This closed tray is the bottom of a folding charcoal grill: it catches ash and ties the walls to the legs. Datum: centre of its underside; x lengthwise, y across, z up.

- Two 3 mm hinge pins, 314 mm long, lie at y = ±62, z = 3.5 and must not creep endways. The side walls turn on them at |x| = 71.3 to 112.7 and keep within 2.25 mm of the pin axis.
- Two 0.8 mm end panels stand on the tray, leaning out 14°, outer face at |x| = 156. They swing inward about a rim wire at |x| = 199, z = 118.5, and slack in the side walls lets them rise 1.1 mm. Hold their feet both ways; release at 30 N or less.
- At the ends, folded walls leave only |y| < 13.5 free.
- Each leg pushes up with 103 N, shared unevenly, at |x| = 149, y = ±29. Its keeper, attached below around |x| = 135, pulls down with 67 N.
- Heat up to 500 °C; damp storage.
- 30,000 a year.

The tray passes the leg loads mainly to the end panels, which stand on it, so it is 0.8 mm stainless 430, stamped, and unpierced to hold ash.

The long edges turn up 45° outside the hinges at 2.7 mm inside radius. That leaves 0.45 mm round the walls' 2.25 mm curls, a narrow path for ash. Knuckles at |x| = 113.3 to 151.7 take the pins with 0.3 mm of play and 0.6 mm beside the wall knuckles. They are bent up first, then curled inward. Staked patches at |x| = 145 bite 0.04 mm into each pin and stop it creeping.

At each end a dimple 2.4 mm high touches the inside of the panel's foot. Its 45° flank lets the foot ride over when pushed with about 10 N: about 1.1 mm of the height comes from the foot's own rise as it swings in, 1.1 mm from the slack of the side walls, 0.2 mm from the spring of the tray. A lip 7 mm high backs the panel on the outside. The lip is 24 mm wide, to fit between the folded walls, and its corners are rounded to 3 mm for the hand.

CAD program (CadQuery, mm):

```python
"""Floor, drawn from the centre of its underside, z up; here x runs across the grill and y lengthwise."""

from math import cos, radians, sin, tan
import cadquery as cq

THICK = 0.8  # of the floor, which carries the load to the legs
BEND_R, CORNER_R, RELIEF = 1.2, 1, 1
TIP_R = 3  # corners of the lips, which a hand meets
EMBOSS_H, EMBOSS_R = 3 * THICK, 1.5  # catches, with flanks of 45 degrees
WIRE = 3  # hinge pins
PLAY = 0.3  # of every wire in its seat
CURL_R = (WIRE + PLAY) / 2
CURL = 300
END_PLAY = 0.6  # between knuckles
STAKE_L, STAKE_ARC, STAKE_X = 6, 60, 145  # two jaws stake the end knuckles of one leaf onto the pin
STAKE_R = WIRE / 2 - 0.04  # bites into the pin
BOTTOM_Y, BOTTOM_Z = 62, 59.5
BOTTOM_JOINTS = (71, 113, 152)
END_LEAN = 14
FOOT_X = 156
FLOOR_Z = 56  # underside above the ground, from which BOTTOM_Z counts too; the part itself is drawn from z = 0
LIP_W, LIP_H = 24, 7  # stops an end panel, and fits between the folded sides
FLOOR_X = FOOT_X + LIP_H * tan(radians(END_LEAN)) - BEND_R
GUTTER, GUTTER_L, GUTTER_R = 45, 1, BOTTOM_Z - FLOOR_Z - THICK  # the long edges turn up round the hinges and keep the ash in
CATCH_L, CATCH_W = 12, 6  # a dimple; the foot of an end panel springs the floor down and snaps in between it and the lip
CATCH_X = FOOT_X - THICK * (cos(radians(END_LEAN)) - sin(radians(END_LEAN))) - EMBOSS_H - CATCH_W / 2  # its flank touches the foot


def spans(*limits, inset=END_PLAY / 2):
    """Tabs between these limits, on both halves of a hinge."""
    half = [(a + inset, b - inset) for a, b in limits]
    return sorted({*half, *[(-b, -a) for a, b in half]})


def centred(length):
    return [(-length / 2, length / 2)]


CATCHES = (CATCH_L, CATCH_W, [-CATCH_X, CATCH_X])
UP = (90, BEND_R)
KNUCKLE = (CURL, CURL_R)
FLOOR_KNUCKLES = [(BOTTOM_Y, way, [CURL_R - BEND_R, UP, GUTTER_R - BEND_R, KNUCKLE], spans(BOTTOM_JOINTS[1:]), 0) for way in (0, 180)]
GUTTERS = [(BOTTOM_Y, way, [(GUTTER, GUTTER_R), GUTTER_L], centred(2 * (BOTTOM_JOINTS[1] - RELIEF)), 0) for way in (0, 180)]
LIPS = [(FLOOR_X, way, [UP, LIP_H - BEND_R], centred(LIP_W), TIP_R) for way in (90, 270)]
FLOOR_FLANGES = FLOOR_KNUCKLES + GUTTERS + LIPS


def flange(t, root, way, run, where, tip):
    """Sheet that leaves a flat face at its root, and is bent along the run."""

    def across(x, z, heading):
        """Both sides of the sheet, at this point of its middle."""
        dx, dz = -sin(heading) * t / 2, cos(heading) * t / 2
        return (x - dx, z - dz), (x + dx, z + dz)

    x, z, heading = root, t / 2, 0
    start = across(x, z, heading)
    section = cq.Sketch().segment(*start)
    for step in run:
        if isinstance(step, tuple):
            angle, radius = radians(step[0]), step[1] + t / 2
            cx, cz = x - radius * sin(heading), z + radius * cos(heading)
            half = heading + angle / 2
            middle = across(cx + radius * sin(half), cz - radius * cos(half), half)
            heading += angle
            x, z = cx + radius * sin(heading), cz - radius * cos(heading)
            end = across(x, z, heading)
            for points in zip(start, middle, end):
                section = section.arc(*points)
        else:
            x, z = x + step * cos(heading), z + step * sin(heading)
            end = across(x, z, heading)
            for points in zip(start, end):
                section = section.segment(*points)
        start = end
    section = section.segment(*start).assemble()

    strip = cq.Workplane()
    for low, high in where:
        strip = strip.add(cq.Workplane("XZ", origin=(0, high, 0)).placeSketch(section).extrude(high - low))
    strip = strip.combine()
    if tip:
        strip = strip.faces(">Z").edges("|X").fillet(tip)
    return strip.rotate((0, 0, 0), (0, 0, 1), way)


def emboss(z, length, width, ys):
    """Raised forms that stand on the level z, with a flat top of this length and width."""
    base = (
        cq.Sketch()
        .rect(length + 2 * EMBOSS_H, width + 2 * EMBOSS_H)
        .vertices()
        .fillet(EMBOSS_R + EMBOSS_H)
    )
    form = cq.Workplane().placeSketch(base).extrude(EMBOSS_H, taper=45)
    return [form.translate((0, y, z)) for y in ys]


def stakes(radius, t):
    """Opposite patches of sheet at this radius, on both end knuckles of both pins."""
    patches = []
    for y in (-STAKE_X, STAKE_X):
        patch = (
            cq.Workplane()
            .center(radius + t / 2, y)
            .rect(t, STAKE_L)
            .revolve(STAKE_ARC, (-radius - t / 2, 0), (-radius - t / 2, -1))
        )
        for way in (0, 180):
            for jaw in (0, 180):
                patches.append(
                    patch.rotate((0, 0, 0), (0, 1, 0), jaw)
                    .translate((BOTTOM_Y, 0, BOTTOM_Z - FLOOR_Z))
                    .rotate((0, 0, 0), (0, 0, 1), way)
                )
    return patches


floor = cq.Workplane().rect(2 * BOTTOM_Y, 2 * FLOOR_X).extrude(THICK).edges("|Z").fillet(CORNER_R)
for f in FLOOR_FLANGES:
    floor = floor.union(flange(THICK, *f))
for form in emboss(THICK, *CATCHES):
    floor = floor.union(form)
for form in emboss(0, *CATCHES):
    floor = floor.cut(form)
for patch in stakes(STAKE_R, THICK):
    floor = floor.union(patch)
for patch in stakes(STAKE_R + THICK, PLAY):
    floor = floor.cut(patch)

result = floor
```
